Two parallel steel shafts, 4 mm in diameter, swing the thumb of a prosthetic hand to and fro. They pass through two aluminium walls, each 4 mm thick, with 6 mm reamed holes. Design the bearing that goes into each of these four holes.

Hubs on the shafts, 7 mm or more across, turn beside the inner faces of the walls, 0.65 to 0.7 mm away. They must not rub on the aluminium, and the shafts' end play should stay below 0.2 mm. The motion is slow and covers less than a turn. When the thumb catches on something, one bearing may see 400 N across the shaft. It gets grease at assembly and nothing after. Yearly need: 400.

Slow part-turns under a high load suit a plain bronze bush; there is only 1 mm between shaft and hole, too little for balls. At 400 N the pressure is 400 / (4 × 4.6) = 22 MPa, which phosphor bronze bears at this speed.

I turn it from bar in one piece with a flange, 7.4 mm across and 0.6 mm thick. The flange stands on the wall's inner face, where the hubs run against it instead of the aluminium, and leaves them 0.05 to 0.1 mm. It also stops the bush at its depth when it is pressed in.

The outside is 6.02 mm for a press fit, with a small lead-in at the far end. Such a thin wall closes as it goes in, by about the 0.02 mm of the press, so the bore is turned to 4.07 mm and ends with 0.05 mm of play.

CAD program (CadQuery, mm):

```python
"""Swing bush."""

import cadquery as cq

PRESS = 0.02  # a pressed pin or bush is this much larger than its hole
BUSH_RUN = 0.07  # a thin bush closes by PRESS as it goes in
LEAD_IN = 0.3
SHAFT_D = 4  # of the swing and Geneva shafts
FAR_WALL = (7.2, 11.2)
SWING_BUSH_D = 6
SWING_FLANGE_D = 7.4
SWING_FLANGE_T = 0.6


def turn(profile):
    """Revolves a profile of (diameter, z) about z."""
    return (
        cq.Workplane("XZ")
        .polyline([(d / 2, z) for d, z in profile])
        .close()
        .revolve(360, (0, 0, 0), (0, 1, 0))
    )


start = FAR_WALL[0] - FAR_WALL[1]
bore = SHAFT_D + BUSH_RUN
d = SWING_BUSH_D + PRESS

SWING_BUSH_PROFILE = [
    (bore, start),
    (d - 0.3, start),
    (d, start + LEAD_IN),
    (d, 0),
    (SWING_FLANGE_D, 0),
    (SWING_FLANGE_D, SWING_FLANGE_T),
    (bore, SWING_FLANGE_T),
]

result = turn(SWING_BUSH_PROFILE)
```
